This joins a bought worm gearbox to a frame lug on a tracked carrier and keeps the gearbox from turning with its output shaft.

Datum: the output shaft's axis; u forward, v up.
- Gearbox face: 80 mm spigot, 3 mm high; eight M8 threads, 14 deep, on a 95 mm circle, the first at v = 0. The case ends at u = 72. From u = 87 the motor's flange, 120 mm across and centred on v = 63, stands 7 mm past the face.
- Lug: 10 mm steel against the plate's other side, from u = 70. M10 threads at u 86 and 116, v -68 and -28. Fixed 10 mm pins at (101, -48) and (90, -3). A 40 mm square frame tube runs through the lug and on past the gearbox, at u 147 to 187, v -52 to -12; the lug is welded to it.
- The M10 screws enter from the gearbox's side.
- 270 N m about the axis and 1.3 kN horizontally, both ways.
- The gearbox must come off for repair.
- 400 a year.

A flat 10 mm plate of S235 can do it, since gearbox and lug face each other. The laser cuts the outline and leaves the spigot's hole small; a mill then bores it to 80 mm, because this hole centres the gearbox. Both its edges are chamfered 0.8 mm, so the plate goes on from either side.

Round the shaft the outline is an arc of 65 mm radius, 13 mm outside the 9 mm screw holes. Toward the lug it widens into a tail, 139 mm out, for four 11 mm holes.

The pins take the torque, so the screws only clamp. They are 46 mm apart: (270 + 33) N m / 0.046 m, plus half the side force, is about 7.2 kN a pin, or 92 MPa of shear. Their holes are 10.1 mm, so the plate slides off by hand.

CAD program (CadQuery, mm):

```python
"""Gearbox plate."""

import math
import cadquery as cq

PLATE = 10
CLEAR = {3: 3.4, 4: 4.5, 5: 5.5, 6: 6.6, 8: 9, 10: 11, 16: 17.5}
LEAD_IN = 0.8
MOUNT_R, MOUNT_TAIL, MOUNT_FOOT = 65, 139, -84  # gearbox plate, from the output shaft's axis
MOUNT_BOLTS = [(u, v) for u in (86, 116) for v in (-68, -28)]  # 25 clear of the lug's weld
DOWELS = [(101, -48), (90, -3)]
DOWEL_SLIP = 10.1
LUG_FROM = 70
SPIGOT = 80
FACE_PCD = 95
FACE_HOLES = [(FACE_PCD / 2 * math.cos(k * math.tau / 8), FACE_PCD / 2 * math.sin(k * math.tau / 8)) for k in range(8)]

nose = [
    (MOUNT_R * math.cos(math.radians(a)), MOUNT_R * math.sin(math.radians(a)))
    for a in (58, 58 + 197 / 2, 58 + 197)
]

plate = (
    cq.Workplane("XY")
    .moveTo(*nose[0])
    .threePointArc(nose[1], nose[2])
    .lineTo(LUG_FROM, MOUNT_FOOT)
    .lineTo(MOUNT_TAIL, MOUNT_FOOT)
    .lineTo(MOUNT_TAIL, -10)
    .close()
    .extrude(PLATE)
    .edges("|Z")
    .edges(">X")
    .fillet(8)
)
plate = plate.faces(">Z").workplane(origin=(0, 0, 0)).hole(SPIGOT)  # H7, for the gearbox's spigot
plate = (
    plate.edges("%CIRCLE")
    .filter(lambda e: abs(e.radius() - SPIGOT / 2) < 0.01)
    .chamfer(LEAD_IN)
)
for points, d in ((FACE_HOLES, CLEAR[8]), (MOUNT_BOLTS, CLEAR[10]), (DOWELS, DOWEL_SLIP)):
    plate = plate.faces(">Z").workplane(origin=(0, 0, 0)).pushPoints(points).hole(d)

result = plate
```
